- Forms the top edge of a robot's nose, and the ledge on which the top plate seals.
- Datum: centre plane (x), rear face (y), floor (z).
- Below: the nose wall, 1.5 mm aluminium sheet, outer faces at x = ±208.5 and y = 810, corner radius 15, upper edge z = 174. The joint never has to come undone, and both are coated together.
- Side covers meet it at y = 743. Their top is at z = 178, with a 3 mm outer radius.
- Foam seal: a band from x = ±173 to ±196, and across the front from y = 779 to 798.
- M4 screws pass through at x = ±182, y = 752 and 786, into the frame. Two more, at x = ±60, y = 789, must find a thread in this part.
- Splashes.
- Yearly number: 50.

The nose wall curves round two corners. Folding its top edge inward there would need a pressed double curve, and 50 a year do not pay for the press tool. A flat U-shaped plate, welded on, closes the corner instead. It is 5052-H32, so it welds to the aluminium wall.

The plate is 4 mm thick, which fills the height from 174 to 178. After laser cutting, its outer top edge is milled to a 3 mm radius, so the line of the side covers' bends runs on round the nose; 1 mm of straight edge remains above the weld.

Inside, the opening reaches x = ±172 and y = 778, 1 mm beyond the foam, which therefore lies wholly on metal.

Four 5 mm holes pass the frame screws with some play. Two 5.4 mm holes take pressed-in M4 nuts for the front pair.

CAD program (build123d, mm):

```python
"""Front cap."""

from build123d import *

LENGTH, HALF_WIDTH = 810, 210
COVER_TOP, SKIN_T, CAP_T = 178, 1.5, 4
CAP_Z = COVER_TOP - CAP_T
EDGE_R = 2 * SKIN_T  # top edge of all covers
CORNER_R = 15
FRONT_SEAM = 743
STRIP_T = 1.5
COVER_X = HALF_WIDTH - STRIP_T
RIM_X = 172
RIM_FRONT = 778
TOP_SCREWS = [(182, 752), (182, 786)]
NOSE_SCREWS = [(60, 789)]  # keep the gasket's front run squeezed
WIDE = {4: 5, 6: 7.5}  # for screws through several sheets
CLINCH = {3: 4.2, 4: 5.4, 5: 6.4, 6: 8.7}  # holes for self-clinching parts
SIDES = (-1, 1)
UP = (0, 0, 1)
FORE = (0, 1, 0)
CUT = Mode.SUBTRACT


def outline(*corners):
    """A closed sketch through corners (u, v), or (u, v, radius) where one is rounded."""
    with BuildSketch() as shape:
        Polygon(*[corner[:2] for corner in corners], align=None)
        for u, v, radius in (corner for corner in corners if len(corner) == 3):
            fillet(shape.vertices().sort_by_distance((u, v, 0))[0], radius)
    return shape.sketch


def across(axis, at):
    """The sketch plane square to an axis: (y, z) on x, (x, z) on y, (x, y) on z."""
    return {"x": Plane.YZ.offset(at), "y": Plane.XZ.offset(-at), "z": Plane.XY.offset(at)}[axis]


def prism(axis, sketch, start, end, mode=Mode.ADD):
    """Extrudes a sketch along an axis."""
    way = {"x": (1, 0, 0), "y": FORE, "z": UP}[axis]
    extrude(across(axis, min(start, end)) * sketch, amount=abs(end - start), dir=way, mode=mode)


def rounds(axis, d, places, start, end, mode=Mode.ADD):
    """Round bosses along an axis."""
    with BuildSketch() as circles:
        with Locations(*places):
            Circle(d / 2)
    prism(axis, circles.sketch, start, end, mode)


def holes(axis, d, places, start, end):
    rounds(axis, d, places, start, end, CUT)


def both(places):
    """Places on the left side, then the same on the right."""
    return [(side * x, y) for side in SIDES for x, y in places]


def front_cap_outline():
    return outline((COVER_X, LENGTH, CORNER_R), (-COVER_X, LENGTH, CORNER_R), (-COVER_X, FRONT_SEAM), (-RIM_X, FRONT_SEAM), (-RIM_X, RIM_FRONT, 4),
                   (RIM_X, RIM_FRONT, 4), (RIM_X, FRONT_SEAM), (COVER_X, FRONT_SEAM))


with BuildPart() as cap:
    prism("z", front_cap_outline(), CAP_Z, COVER_TOP)
    fillet([e for e in cap.edges().group_by(Axis.Z)[-1] if e.center().Y > LENGTH - CORNER_R or abs(e.center().X) > COVER_X - 1], EDGE_R)
    holes("z", WIDE[4], both(TOP_SCREWS), CAP_Z, COVER_TOP)
    holes("z", CLINCH[4], both(NOSE_SCREWS), CAP_Z, COVER_TOP)

result = cap.part
```
